- Chassis and circuit carrier of a small four-wheeled racing robot. One a year.
- Datum: centre between the wheels; x rearward, y sideways.
- Two drive brackets bolt on from below: solder nuts with 4.2 mm pilots at x ±14, y ±47, and 2 mm dowels at x −19.5 and 14, y ±52.5. Bracket walls start at y ±55.
- A 13 mm motor lies crosswise each side at x 0, its terminals ending at y ±20.5, its axis 6 mm above the board's top.
- A 12 mm encoder each side fills x 23.3 to 35.3, y ±35 to ±55, its lowest line level with the board's top.
- Sensor boom: M3 screws at x −18, y ±13.
- Pack, 17.5 × 54 mm, lies crosswise at x 35.
- Fan controller plugs in: five pins at 1.27 mm, x −9.2; power pins at x 19.8, y ±5.5.
- Lead guard on top: 1.7 mm tapping screws from below at x 18.8, y ±11.2. It grips the four supply wires, which are soldered in at x 24: plus at y 1.2 and 3.2, minus at y −9.6 and −11.6.
- Also soldered in: the sensor ribbon, eight wires at 1.8 mm, x −19.5; a slide switch; eight wire sockets.
- Wheels push up with 1.5 N a side at y ±70.

The board has to reach both brackets and carry the circuits, so one four-layer FR4 plate does both jobs. It is bought drilled and routed.

A motor of 6.5 mm radius with its axis 6 mm up dips 0.5 mm below the top face. Each side therefore has a notch in to y 20, 14 mm wide, which is 1 mm more than the motor. The wings stop at y 54.8, just short of the bracket walls, and at x 21.5, which is 1.8 mm ahead of the encoders. Behind them a 48 mm wide tail runs to x 42 under the pack.

At the notch's inner end, 1.5 N × 50 mm = 75 N mm bends two wings, 29.5 mm wide together. At 1.2 mm thickness that is about 11 MPa, far below what glass laminate bears.

The dowel holes are 2.05 mm, so that the pins locate the drives, while 4.3 mm holes let the solder nuts' pilots drop in freely.

The model, in CadQuery:

```python
"""Main board. Two wings a side, with the motor sunk between them, and a tail under the battery."""

import math
import cadquery as cq

LEFT, RIGHT = -1, 1
SIDES = (LEFT, RIGHT)
M3_HOLE = 3.2
FOOT_NUT_HOLE = 4.3
TAPPING_HOLE = 2.0
BOARD_T = 1.2
BOARD_FRONT, BOARD_WING, BOARD_HALF, BOARD_CORNER = -22.0, 21.5, 54.8, 1.0
BOARD_REAR, BOARD_TAIL_HALF = 42.0, 24.0
NOTCH_HALF, NOTCH_Y = 7.0, 20.0
BRACKET_T = 2.0
BRACKET_Y = 55.0
BRACKET_OUT = BRACKET_Y + BRACKET_T
DOWEL_HOLE = 2.05
DOWEL_Y = 52.5
DOWEL_FRONT = -19.5
GRID = 2.54
FAN_Y = 47.0
POST_X = 14.0
BOOM_SCREW_X = -18.0
BOOM_SCREW_Y = 13.0
XH = (2.5, 2.45, 5.75, 0.5, 7.0, 0.8, 0.64, 0.95, 8.6)
PH = (2.0, 1.95, 4.5, 0.55, 6.0, 0.5, 0.5, 0.75, 7.5)
ZH = (1.5, 1.5, 3.5, 0.45, 4.5, 0.45, 0.5, 0.73, 5.8)
SPOX = (2.5, 2.45, 4.9, 0.65, 6.0, 0.5, 0.7, 0.85, 8.6)  # Molex 5267 and 5264: too narrow for the pack's live XH balance plug
MARKER_WAYS = 3
SOCKETS = {  # series, ways, middle of the pin row (x, y), angle of the row
    "left marker": (SPOX, MARKER_WAYS, (-18.4, -30.7), -90),
    "right marker": (SPOX, MARKER_WAYS, (-18.4, 30.7), -90),
    "left motor": (PH, 2, (10.5, -25.3), -90),
    "right motor": (PH, 2, (10.5, 25.3), -90),
    "left encoder": (ZH, 4, (15.0, -36.0), -90),
    "right encoder": (ZH, 4, (15.0, 36.0), -90),
    "log": (ZH, 3, (-18.0, 39.2), 0),
    "balance": (XH, 3, (17.3, -26.3), -90),
}
RIBBON = ("black", "brown", "white", "red", "orange", "yellow", "green", "blue")
RIBBON_X = -19.5
RIBBON_PITCH = 1.8
RIBBON_HOLE = 0.8
SWITCH_AT = (-16.4, -22.7)
HEADER_X = -9.2
HEADER_WAYS = 5
HEADER_PITCH = 1.27
HEADER_HOLE = 0.7
FEED_X = 19.8
FEED_Y = 5.5
FEED_HOLE = 1.5
LEAD_SLEEVES = ((7.6, 22), (-5.2, 30))  # plus, minus: y where the supply wires leave their heat-shrink sleeve, and the sleeve's angle
LEAD_X = 24.0
LEAD_REACH = 5.4
LEAD_PITCH = 2.0
LEAD_HOLE = 1.1
GUARD_SCREW_X, GUARD_SCREW_Y = 18.8, 11.2


def row(count, pitch):
    """Evenly spaced places about zero."""
    return [(k - (count - 1) / 2) * pitch for k in range(count)]


def polar(r, degrees):
    return r * math.cos(math.radians(degrees)), r * math.sin(math.radians(degrees))


FOOT_DOWELS = [(x, BRACKET_OUT - DOWEL_Y) for x in (DOWEL_FRONT, POST_X)]


def socket_pins(name):
    series, ways, (x, y), angle = SOCKETS[name]
    return [(x + polar(u, angle)[0], y + polar(u, angle)[1]) for u in row(ways, series[0])]


RIBBON_PADS = [(RIBBON_X, -y) for y in row(len(RIBBON), RIBBON_PITCH)]
HEADER_PINS = [(HEADER_X, y) for y in row(HEADER_WAYS, HEADER_PITCH)]
PLUS_PADS, MINUS_PADS = ([(LEAD_X, y - LEAD_REACH + dy) for dy in row(2, LEAD_PITCH)] for y, _ in LEAD_SLEEVES)
FEED_PINS = [(FEED_X, FEED_Y), (FEED_X, -FEED_Y)]  # plus, minus
GUARD_SCREWS = [(GUARD_SCREW_X, s * GUARD_SCREW_Y) for s in SIDES]
DOWELS = [(x, s * DOWEL_Y) for s in SIDES for x, _ in FOOT_DOWELS]
SWITCH_PINS = [(SWITCH_AT[0] + x, SWITCH_AT[1]) for x in row(3, GRID)]
BOOM_SCREWS = [(BOOM_SCREW_X, s * BOOM_SCREW_Y) for s in SIDES]
POSTS = [(x, side * FAN_Y) for side in SIDES for x in (-POST_X, POST_X)]


def both_sides(half):
    """An outline from its right half, which is given from front to rear."""
    return [(x, -y) for x, y in half] + list(reversed(half))


def plate(outline, radius, thickness, holes):
    """A flat piece with rounded corners; holes: (diameter, places)."""
    flat = cq.Workplane("XY").polyline(outline).close().extrude(thickness).edges("|Z").fillet(radius)
    for d, places in holes:
        flat = flat.faces(">Z").workplane(origin=(0, 0, 0)).pushPoints(places).hole(d)
    return flat


half = [(BOARD_FRONT, BOARD_HALF), (-NOTCH_HALF, BOARD_HALF), (-NOTCH_HALF, NOTCH_Y), (NOTCH_HALF, NOTCH_Y), (NOTCH_HALF, BOARD_HALF),
        (BOARD_WING, BOARD_HALF), (BOARD_WING, BOARD_TAIL_HALF), (BOARD_REAR, BOARD_TAIL_HALF)]
holes = [(M3_HOLE, BOOM_SCREWS), (FOOT_NUT_HOLE, POSTS), (DOWEL_HOLE, DOWELS), (TAPPING_HOLE, GUARD_SCREWS),
         (RIBBON_HOLE, RIBBON_PADS + SWITCH_PINS), (HEADER_HOLE, HEADER_PINS), (LEAD_HOLE, PLUS_PADS + MINUS_PADS), (FEED_HOLE, FEED_PINS)]

result = plate(both_sides(half), BOARD_CORNER, BOARD_T, holes + [(SOCKETS[n][0][7], socket_pins(n)) for n in SOCKETS])
```
